The installer limits the valve's flow by screwing a stop inwards by up to 15 mm. Heights run inwards from the stop's outer end, at full flow.

The fixed gland round it has an M33 × 1.5 thread from 47 to 73 and a 34.2 mm mouth at 24. A 24 mm stem end slides through the middle. Its collar pulls on the stop's inner end through a washer, 24.2 × 29.5 mm, which must lie at 57; the pull is up to 237 N. An M4 lock screw comes in radially through the gland at 43, and its tip reaches a 30 mm diameter.

Two plastic parts are pressed on outside, both with 29 mm bores: a hand ring from 0 to 6 and a scale from 6 to 25. The ring has two lugs, 3.9 wide, from 3 to 6. A face spanner must also be able to turn the stop. 1,500 a year.

This is a threaded sleeve, turned from brass tube in one chucking. The 25.2 mm bore leaves 0.6 round the stem end.

The thread is the last 12 mm, from 45 to 57, and stays engaged by at least 10. Between 25 and 45 runs a plain 30 mm land for the lock screw. Over the 15 mm of travel the screw's axis meets it from 43 down to 28, so the land serves every setting. The thread's outer shoulder, at 45, rests against the side of the M4 screw at full flow, so the stop can't be wound out by mistake.

The outer 25 mm are knurled for the ring and the scale. Two slots, 4 wide and 6.5 deep, take the ring's lugs. The lugs fill only their inner part, and the outer 3 mm stay free for the face spanner.

The model, in CadQuery:

```python
"""Preset stop. Its thread is greased: it turns with 0.7 N m at 6 bar, and 1 at 16. Two slots take the ring's lugs, and under them a face spanner."""

import cadquery as cq

PRESS = 0.08
FOOT_Z = -85
LID_T = 9
LOCK_AT = 26
STOP_THREAD = (33, 1.5)
STOP_THREAD_H = 12
LAND_D = 30
SLEEVE_D = 29
LOCK = (4, 0.7)
STOP_BORE = 25.2
SLOT_W = 4
SCALE_H = 19
RING_H = 6
RING_Z = -163
LID_Z = FOOT_Z - LID_T
STOP_TOP_Z = LID_Z - LOCK_AT + LOCK[0] / 2 + STOP_THREAD_H
STOP_H = STOP_TOP_Z - RING_Z

# Ring and scale are pressed on a knurl whose crests are 0.4 larger than their bores; it is drawn plain
shoulder, thread = RING_H + SCALE_H, STOP_H - STOP_THREAD_H
stop = (
    cq.Workplane("XY")
    .circle((SLEEVE_D + PRESS) / 2).extrude(shoulder)
    .faces("<Z").edges().chamfer(0.5)
    .faces(">Z").workplane().circle(LAND_D / 2).extrude(thread - shoulder)
    .faces(">Z").workplane().circle(STOP_THREAD[0] / 2).extrude(STOP_THREAD_H)
    .faces(">Z").edges().chamfer(1)
    .faces(">Z").workplane().hole(STOP_BORE)
    .faces(">Z").edges(cq.selectors.RadiusNthSelector(0)).chamfer(0.2)
)
slots = cq.Workplane("XY").box(LAND_D, SLOT_W, RING_H + 0.5, centered=(True, True, False))

result = stop.cut(slots)
```
